The round end of a cast encoder housing is closed by a lid, and the joint between them has to keep out dust and splashes (IP54).

Centre everything on the shaft axis. The housing's end face is a ring, 95.7 mm outside and 87.7 mm inside. Four bosses, 8.5 mm wide, grow inwards from it. They hold the lid's M4 screws, at radius 39.5 mm and at 76°, 104°, 210° and 330°. The screw holes run through the lid to the outside. Between the bosses, ribs on the lid dip into the housing; they are 86.6 mm across outside. When the screws are tight, 0.8 mm is left between lid and housing.

The lid comes off for service, at up to 100 °C in use. 3,000 are needed a year.

The screws lie inside the sealing ring, so water could creep down their holes and get in. The gasket must seal round each screw as well as round the edge.

I cut it in one piece from 1 mm NBR sheet, with a steel-rule die. At 0.8 mm it is squeezed by 20%.

The main ring is 96 mm outside and 88 mm inside, 4 mm wide, which matches the housing's wall and leaves the lid's ribs 0.7 mm. From it an eye, 9 mm wide, reaches in over each boss, with a 4.5 mm hole for the screw. That puts just over 2 mm of rubber round every hole. The inner corners where eyes and ring meet have a 1 mm radius, so the rubber doesn't tear there when the lid is lifted.

The uneven screw pattern has a use: the gasket can't be laid in turned to a wrong angle.

CAD program (build123d, mm):

```python
"""Lid gasket."""

import math
from build123d import *

CLEAR = {3: 3.4, 4: 4.5, 5: 5.5, 12: 13}
GASKET_T = 1
CAN_D = 97
LID_SCREW_R = 39.5
LID_ANGLES = (76, 104, 210, 330)
LID_GASKET_BORE, LID_GASKET_EYE = 88, 9


def polar(radius, angle):
    return radius * math.cos(math.radians(angle)), radius * math.sin(math.radians(angle))


LID_SCREWS = [polar(LID_SCREW_R, a) for a in LID_ANGLES]


def lid_gasket_window():
    """The gasket's opening; an eye goes round each screw."""
    with BuildSketch() as window:
        Circle(LID_GASKET_BORE / 2)
        for angle in LID_ANGLES:
            with PolarLocations(LID_SCREW_R + LID_GASKET_EYE / 2, 1, angle):
                SlotCenterToCenter(LID_GASKET_EYE, LID_GASKET_EYE, mode=Mode.SUBTRACT)
        fillet(window.vertices().filter_by(lambda v: math.hypot(v.X, v.Y) > LID_GASKET_BORE / 2 - 0.1 and v.X < LID_GASKET_BORE / 2 - 0.1), 1)
    return window.sketch


LID_GASKET_D = CAN_D - 1

window = lid_gasket_window()
with BuildPart() as gasket:
    with BuildSketch():
        Circle(LID_GASKET_D / 2)
        add(window, mode=Mode.SUBTRACT)
        with Locations(*LID_SCREWS):
            Circle(CLEAR[4] / 2, mode=Mode.SUBTRACT)
    extrude(amount=GASKET_T)

result = gasket.part
```
